- This wall closes the upper end of a switch box and carries its handle shaft, spring mechanism and door latch. Places are (x from the centreline, y back from the door's face), in mm.
- Box: 236 wide inside, front edge at y 1.7, just behind the door's 1.5 skin, back at y 166. M5 screws enter its sides at y 28 and 148, 12 below the top.
- Hanger: M5 screws at (-100, 148), (0, 148), (100, 148).
- Shaft bush: 18 across, (-52, 79).
- Pillars with 6 mm shanks: (-65.9, 28), (-65.9, 130), (81, 55).
- Spring bracket: two 8 x 4 tenons at (96.1, 79 ± 17.3), turned ±60° from x.
- Latch: slides sideways just under the wall and reaches out past the door; 6 mm studs (-12, 24), (88, 24), 4 mm spring pin (60, 24).
- Padlock bracket: 4 mm rivets (-93.5, 29), (-83.5, 29).
- The spring forces bush and bracket apart with up to 535 N; the hanger may carry 330 N.
- Indoors, dry; 2,000 a year.

Shaft, spring anchor, stops and latch must keep their places relative to each other, so I put all their holes in one sheet. It is 2 mm S355 steel, laser-cut, bent and powder coated. The round holes must be masked from the powder: a coat of 0.08 mm would shrink the 6.1 mm pillar and stud holes to 5.94 mm, too small for their 6 mm shanks. The bush hole is reamed to 18 mm for a press fit. If the bush took the whole spring force, its bearing stress would be 535/(18 x 2) = 15 MPa.

Lips 20 mm deep run down both sides and the back. The side lips hold clinch nuts, because 2 mm of sheet gives an M5 screw only two and a half threads. At 12 mm down, the nuts clear both the bend and the lip's edge. The rear lip stands 16 mm behind the hanger screws and stiffens the sheet there. The front has no lip, since the latch must pass out under that edge.

The tenon slots are 8.4 x 4.4 mm, 0.2 mm clear all round as cut and 0.12 mm once coated, so the bracket's two angled wings enter together.

The part in CadQuery (millimetres):

```python
"""Top wall."""

from math import cos, radians, sin
import cadquery as cq


def polar(r, angle, about=(0, 0)):
    return about[0] + r * cos(radians(angle)), about[1] + r * sin(radians(angle))


SKIN = 1.5
END_T = 2
CRANK_T = 4
CLINCH_D = 6.4
SHANK_D = 6
PIN_D = 4
PLAY = 0.2
BOX_W = 239
DEPTH = 167.5
RIM = SKIN + PLAY
END_LIP = 20
INNER_X = BOX_W / 2 - SKIN
INNER_Y = DEPTH - SKIN
END_SCREW_Y, END_SCREW_IN = (28, 148), 12
ROTOR_Y = 79
HANGER_SCREWS = [(x, 148) for x in (-100, 0, 100)]
SHAFT = (-52, ROTOR_Y)
LOCK_X = -86
LOCK_Y = 51
LOCK_HOLES = [(-7.5, -22), (2.5, -22)]
LOCK_RIVETS = [(LOCK_X + x, LOCK_Y + y) for x, y in LOCK_HOLES]
SWING = 34
BUSH_D = 18
CRANK_W = 44
ANCHOR_AT = 145
WING_L = 24
WING_ANGLE = 60
TENON = 8
WING_ROOT = (-1.5 * CRANK_T / sin(radians(WING_ANGLE)), 0)
ANCHOR = (SHAFT[0] + ANCHOR_AT, SHAFT[1])
SLEEVE_D, SLEEVE_AT = 25, 40  # the buffers on the first two pillars, which stop the mechanism
PILLARS = [polar((CRANK_W + SLEEVE_D) / 2, s * (90 - SWING), polar(SLEEVE_AT, s * (180 - SWING), SHAFT)) for s in (-1, 1)] + [(ANCHOR[0] - 12, ANCHOR[1] - 24)]
LATCH_STUDS = [(-12, 24), (88, 24)]
LATCH_PIN = (30, 24)
RETURN_SPAN = 30
LATCH_FIXED = [(LATCH_PIN[0] + RETURN_SPAN, LATCH_PIN[1])]


def tenons(at):
    """The ends of the spring bracket's wings."""
    places = []
    for a in (-WING_ANGLE, WING_ANGLE):
        x, y = polar(WING_L - TENON / 2, a, WING_ROOT)
        places.append(cq.Location((at[0] + x, at[1] + y, 0), (0, 0, 1), a))
    return places


def end_wall():
    t, bend = END_T, 2 * END_T  # bend: the outer radius
    x, y = INNER_X, INNER_Y
    sides = (
        cq.Workplane("XZ", origin=(0, RIM, 0))
        .moveTo(-x, -END_LIP)
        .lineTo(-x, -bend)
        .tangentArcPoint((bend, bend))
        .lineTo(x - bend, 0)
        .tangentArcPoint((bend, -bend))
        .lineTo(x, -END_LIP)
        .lineTo(x - t, -END_LIP)
        .lineTo(x - t, -bend)
        .tangentArcPoint((t - bend, bend - t))
        .lineTo(bend - x, -t)
        .tangentArcPoint((t - bend, t - bend))
        .lineTo(t - x, -END_LIP)
        .close()
        .extrude(RIM + bend - y)
    )
    back = (
        cq.Workplane("YZ")
        .moveTo(RIM, 0)
        .lineTo(y - bend, 0)
        .tangentArcPoint((bend, -bend))
        .lineTo(y, -END_LIP)
        .lineTo(y - t, -END_LIP)
        .lineTo(y - t, -bend)
        .tangentArcPoint((t - bend, bend - t))
        .lineTo(RIM, -t)
        .close()
        .extrude(x - bend, both=True)
    )
    screws = (
        cq.Workplane("YZ")
        .pushPoints([(v, -END_SCREW_IN) for v in END_SCREW_Y])
        .circle(CLINCH_D / 2)
        .extrude(x, both=True)
    )
    return sides.union(back).cut(screws)


result = (
    end_wall()
    .copyWorkplane(cq.Workplane("XY"))
    .pushPoints(HANGER_SCREWS)
    .circle(CLINCH_D / 2)
    .cutBlind(-END_T)
    .pushPoints([SHAFT])
    .circle(BUSH_D / 2)
    .cutBlind(-END_T)
    .pushPoints(PILLARS + LATCH_STUDS)
    .circle((SHANK_D + 0.1) / 2)
    .cutBlind(-END_T)
    .pushPoints(tenons(ANCHOR))
    .rect(TENON + 2 * PLAY, CRANK_T + 2 * PLAY)
    .cutBlind(-END_T)
    .pushPoints(LOCK_RIVETS)
    .circle(4.1 / 2)
    .cutBlind(-END_T)
    .pushPoints(LATCH_FIXED)
    .circle(PIN_D / 2)
    .cutBlind(-END_T)
)
```
